Behind the robot's black face panel sit white LEDs. I need the piece that turns them into evenly lit eyes and a mouth, flush with the panel.

Datum: the face's centre line at eye height. The panel is of ABS, 2 mm thick and curved like the head. Each eye is a ring, 23.2 mm outside with a 2.8 mm stroke, centred 25.5 mm to the side. Bridges 4.4 mm high at its left and right split it into two arcs. The mouth is 32 mm wide; its corners lie 14.5 mm below the datum, its lower edge 21.5 mm. The opaque light cups end 1.4 mm behind the panel's back.

Stay clear of the panel's 5.4 mm bosses at (0, 9) and (±23.5, −23), and of a 4.3 mm sound duct at (0, −25). A child's thumb may press 110 N on the middle of an eye, which hangs on its two bridges alone. Yearly need: 100,000.

Five separate inserts would each need gluing and lining up, so I make one sheet with five raised islands. The sheet is 1.2 mm thick and follows the panel's back with 0.1 mm left for adhesive. The islands rise through the windows, at least 0.1 mm clear all round, and end 0.05 mm proud of the panel's face.

Milky polycarbonate spreads the light, and it is tough. That matters because of the thumb. The two bridges alone would not bear 110 N. The middle that they hold is no thicker than they are and bends too, so each bridge takes about 220 N mm at its outer end. On 2.9 mm³ that is 75 MPa, and ABS yields at about 40 MPa. So the eye relies on the glue, which must run all round, inside and outside the ring. With the sheet glued behind the whole eye, the load also passes to the panel outside the ring, and after 0.1 mm of give the sheet meets the light cups.

Round each eye the sheet reaches a radius of 13.2 mm. A 37 mm wide field joins both eyes to the mouth and stops just above the sound duct. The piece is injection moulded, and all its islands draw straight forward. Straight sides would scrape along the mould, so the mouth narrows by 1° toward the front, as the arcs do. It has its full size where its corners leave the sheet. The middle of the face lies up to 4.3 mm further forward, which takes up to 0.08 mm off each side; in the panel's straight window the gap round the mouth is thus 0.18 mm at most. Some light will creep along the sheet from one group to the next; how much is to be seen on samples.

The model, in build123d:

```python
"""Face lens, drawn where it sits in the robot: z is the height above the ground and -y is forward. The brief's datum lies at x = 0, z = 168.9."""

import functools
import math
from bisect import bisect
from itertools import accumulate
from build123d import *

WALL = 2.0
DRAFT = 0.7  # degrees, on bosses, ribs and pockets
LEAN = 1.2  # degrees, of the skins at their parting line
GAP = 0.1  # between mouldings that meet
BODY = [(44, 37.4, 37.6, 3.9), (52, 40.8, 42.2, 3.7), (61, 43.8, 44.9, 3.35), (72, 45.2, 45.8, 3.0), (86, 44, 44.7, 2.75), (100, 41.7, 41.4, 2.55), (107, 40.6, 39.1, 2.4),
        (112, 40.6, 37.6, 2.3), (116, 43, 37.9, 2.15), (123, 49.4, 42, 2.05), (131, 54.2, 47.2, 2.05), (142, 57.4, 51.6, 2.05), (156, 58.4, 53.4, 2.05),
        (170, 56.9, 52.2, 2.05), (183, 52, 47.6, 2.05), (194, 44.2, 40.5, 2.05), (202, 35, 32.3, 2.05), (209, 21.8, 20.2, 2.05), (213, 0, 0, 2.05)]
EYE_X, EYE_Z, EYE_R, EYE_STROKE, EYE_SPLIT = 25.5, 168.9, 11.6, 2.8, 4.4
MOUTH_X, MOUTH_CORNER, MOUTH_TOP, MOUTH_BOTTOM = 16, 154.4, 152.8, 147.4
LENS_T = 1.2
FORE = (0, -1, 0)
AFT = (0, 1, 0)


def spline(knots, values):
    """The natural cubic spline through the values, as a function of the knots' measure."""
    h = [b - a for a, b in zip(knots, knots[1:])]
    upper, right = [0], [0]
    for i in range(1, len(h)):
        pivot = 2 * (h[i - 1] + h[i]) - h[i - 1] * upper[-1]
        right.append((6 * ((values[i + 1] - values[i]) / h[i] - (values[i] - values[i - 1]) / h[i - 1]) - h[i - 1] * right[-1]) / pivot)
        upper.append(h[i] / pivot)
    bend = [0] * len(knots)
    for i in range(len(h) - 1, 0, -1):
        bend[i] = right[i] - upper[i] * bend[i + 1]

    def at(s):
        i = min(max(bisect(knots, s) - 1, 0), len(h) - 1)
        t = (s - knots[i]) / h[i]
        return (1 - t) * values[i] + t * values[i + 1] - h[i] ** 2 / 6 * t * (1 - t) * ((2 - t) * bend[i] + (1 + t) * bend[i + 1])
    return at


def laid(rows, wall, count):
    """The rows at even steps along their profile, each moved inward by wall and given its steepness."""
    rows = [r if len(r) == 5 else (r[0], -r[1], *r[1:]) for r in rows]
    over = lambda some: [(z, x1, x0, -b, n) for z, x0, x1, b, n in some]  # past a pole the profile runs on, mirrored
    before, after = (over(rows[3:0:-1]) if rows[0][3] == 0 else []), (over(rows[-2:-5:-1]) if rows[-1][3] == 0 else [])
    rows = before + rows + after
    knots = [0, *accumulate(math.hypot(q[0] - p[0], ((q[2] - q[1] - p[2] + p[1]) / 2 + q[3] - p[3]) / 2) for p, q in zip(rows, rows[1:]))]
    curves = [spline(knots, column) for column in zip(*rows)]
    start, end, out = knots[len(before)] + 0.8 * bool(before), knots[-1 - len(after)] - 0.8 * bool(after), []
    for k in range(count):
        s = start + (end - start) * k / (count - 1)
        (z, x0, x1, b, n), (dz, d0, d1, db, _) = [f(s) for f in curves], [(f(s + 0.01) - f(s - 0.01)) / 0.02 for f in curves]
        flare = ((d1 - d0) / 2 + db) / 2
        lift = wall * flare / math.hypot(dz, flare)
        inward = lambda rate: (wall * math.hypot(dz, rate) - rate * lift) / dz
        if (row := (z + lift, x0 + inward(-d0), x1 - inward(d1), b - inward(db), n, min(math.hypot(1, flare / dz), 4)))[2] - row[1] > 0.8 and row[3] > 0.4:
            out.append(row)
    return out


def section(z, x0, x1, depth, n, steep, parted, past, skew):
    """A level outline. Parted: only its front half, which begins at y = past and leans in from there by the draft."""
    mid, half, steps = (x0 + x1) / 2, (x1 - x0) / 2, 16
    lean = min(math.tan(math.radians(LEAN)) * steep * depth, 0.3 * half) * parted

    def point(t):
        c, s = math.cos(t), math.sin(t)
        c, s = (v / (abs(c) ** n + abs(s) ** n) ** (1 / n) for v in (c, s))
        return Vector(mid + (half - lean * s) * (c + skew * (c * c - 1)), past - (depth + past) * s, z)
    if not parted:
        return Wire([Edge.make_spline([point(2 * math.pi * k / 24 - math.pi / 2) for k in range(24)], periodic=True, parameters=list(range(25)))])
    points, pace = [point(math.pi * k / steps) for k in range(steps + 1)], math.pi / steps
    ways = [Vector(-lean, -depth - past, 0) * pace, Vector(-lean, depth + past, 0) * pace]
    return Wire([Edge.make_spline(points, ways, parameters=list(range(steps + 1)), scale=False), Edge.make_line(points[-1], points[0])])


def body(rows, wall=0.0, count=20, parted=False, past=0.0, skew=0.0):
    """The smooth solid through the rows, wall inside their skin."""
    return Solid.make_loft([section(*row, parted, past, skew) for row in laid(rows, wall, count)])


def boss(tip, way, d, long, draft=DRAFT):
    """A round post that grows from its tip toward its root."""
    return Solid.make_cone(d / 2, d / 2 + long * math.tan(math.radians(draft)), long, Plane(tip, z_dir=way))


def pad(plane, w, h, r, long, draft=DRAFT):
    """A rounded block that narrows away from its plane."""
    with BuildPart() as part:
        with BuildSketch(plane):
            RectangleRounded(w, h, r) if r else Rectangle(w, h)
        extrude(amount=long, taper=draft)
    return part.solid()


def facing(x, y, z, way=FORE):
    return Plane((x, y, z), x_dir=(1, 0, 0), z_dir=way)


@functools.cache
def head(wall=0.0, parted=True, past=0.0):
    """Head and torso without the ears: the front half, or the whole."""
    return body(BODY, wall, 50, parted, past)


def lit_shapes(grow):
    """Four eye arcs and the mouth, drawn fore and aft; all narrow toward the front."""
    lean = 14 * math.tan(math.radians(1))
    with BuildPart() as shapes:
        for x in (EYE_X, -EYE_X):
            add(boss((x, -58, EYE_Z), AFT, 2 * (EYE_R + grow - lean), 28, 1))
            add([boss((x, -30, EYE_Z), FORE, 2 * (EYE_R - EYE_STROKE - grow - lean), 28, 1), pad(facing(x, -58, EYE_Z, AFT), 3 * EYE_R, EYE_SPLIT + 2 * (lean - grow), 0, 28, 1)], mode=Mode.SUBTRACT)
        for y in (-30, -58):  # the mouth has its full size at y = -49, where its corners leave the sheet
            with BuildSketch(facing(0, y, 0)):
                with BuildLine():
                    more = grow + (y + 49) * math.tan(math.radians(1))
                    x, z, r = MOUTH_X + more, MOUTH_CORNER, 0.45 + more
                    ThreePointArc((-x + r, z + r), (0, MOUTH_TOP + more), (x - r, z + r))
                    ThreePointArc((x - r, z + r), (x, z + r / 2), (x - r / 4, z - r))
                    ThreePointArc((x - r / 4, z - r), (0, MOUTH_BOTTOM - more), (-x + r / 4, z - r))
                    ThreePointArc((-x + r / 4, z - r), (-x, z + r / 2), (-x + r, z + r))
                make_face()
        loft()
    return shapes.part


def lens_outline(grow=0.0):
    with BuildPart() as prism:
        with BuildSketch(facing(0, -28, 0)):
            with Locations((EYE_X, EYE_Z), (-EYE_X, EYE_Z)):
                Circle(EYE_R + 1.6 + grow)
            with Locations((0, MOUTH_BOTTOM - 1 - grow)):
                RectangleRounded(2 * MOUTH_X + 5 + 2 * grow, 20.6 + 2 * grow, 2, align=(Align.CENTER, Align.MIN))
        extrude(amount=30)
    return prism.part


with BuildPart() as lens:
    add(head(WALL + GAP) & lens_outline())  # the sheet behind the panel
    add(head(-0.05) & lit_shapes(-0.05))
    add(head(WALL + GAP + LENS_T), mode=Mode.SUBTRACT)

result = lens.part
```
